Design the end cover for a robot's elbow shaft. One goes on each end, so we need 80 a year, all alike.

The shaft turns in a pair of tapered roller bearings, 70 × 100 × 20, in the two eyes of a fork. Your part holds the stack on the shaft together; allow 10 kN of thrust. Each shaft end has three M8 threads, 18 mm deep, on a 30 mm circle. Take the shaft's end face as datum.

At one end the part bears on a lever's hub, which stands 0.5 mm proud and has a 62 mm bore. At the other it bears on a shim ring, 70 mm inside and 80 outside, also 0.5 mm proud. There the fork's eye, 126 mm across, turns behind it, with its face 1.5 mm below the datum. Keep wood dust off that bearing; a Nilos ring, clamped between it and the shim, seals it. People work near the elbow, so nothing should catch a sleeve.

Both ends offer the same threads and the same 0.5 mm step, so one plain disc serves them. It is C45, turned in two chuckings, drilled on the mill and painted.

The back is flat. Because it rests on hub or shim and not on the shaft, the screws really clamp the stack. At 116 mm diameter it covers the 100 mm bearing and leaves a gap of 0.5 + 1.5 = 2 mm to the turning eye. That keeps chips off, but fine dust gets through, and the Nilos ring must keep it out of the bearing.

The disc is 13 mm thick. Three M8 heads, 8 mm high, sink 8 mm into it, which sets them flush and leaves 5 mm beneath them. A 12 mm disc with the same 5 mm would let them stand 1 mm proud, and the rim of a head that turns with the shaft can catch a sleeve. With 10 kN shared by three screws, each carries 3.3 kN, or 3,330 / 36.6 = 91 MPa in the thread. The outer edge slopes from 116 to 106 mm over the last 5 mm, so that a sleeve slides off it.

The model, in FreeCAD:

```python
"""Elbow cap. z = 0 is its flat back, 0.5 mm outside the shaft's end face, and z points away from the shaft."""

import math
import FreeCAD as App
import Part
from FreeCAD import Vector

UP = Vector(0, 0, 1)
LEAD_IN = 0.5
CLEARANCE = {3: 3.4, 4: 4.5, 5: 5.5, 6: 6.6, 8: 9, 10: 11, 12: 13.5, 16: 17.5, 20: 22}  # ISO 273
COUNTERBORE = {4: 8, 5: 10, 6: 11, 8: 15, 10: 18, 12: 20, 16: 26, 20: 33}  # DIN 974


def polar(radius, angle):
    return Vector(radius * math.cos(math.radians(angle)), radius * math.sin(math.radians(angle)), 0)


def ring(centre, circle, count, start=0):
    return [centre + polar(circle / 2, start + 360 * k / count) for k in range(count)]


ELBOW_CAP_RING, ELBOW_CAP_HEIGHT = (30, 8, 3), 13
ELBOW_CAP = [(116 - 2 * LEAD_IN, 0), (116, LEAD_IN), (116, 8), (106, ELBOW_CAP_HEIGHT)]


def revolved(profile):
    """Revolves (diameter, height) corners about z."""
    points = [Vector(d / 2, 0, z) for d, z in profile]
    face = Part.Face(Part.makePolygon(points + points[:1]))
    return face.revolve(Vector(0, 0, 0), UP, 360)


def screw_hole(at, thread, depth, sunk):
    """What one counterbored clearance hole takes away, below at."""
    drill = Part.makeCylinder(CLEARANCE[thread] / 2, depth + 1, at, -UP)
    counterbore = Part.makeCylinder(COUNTERBORE[thread] / 2, sunk, at, -UP)
    return drill.fuse(counterbore)


shape = revolved([(0, 0), *ELBOW_CAP, (0, ELBOW_CAP_HEIGHT)])

circle, thread, count = ELBOW_CAP_RING
for spot in ring(UP * ELBOW_CAP_HEIGHT, circle, count, 60):
    shape = shape.cut(screw_hole(spot, thread, ELBOW_CAP_HEIGHT, sunk=8))  # the heads lie flush

result = shape.removeSplitter()
Part.show(result)
```
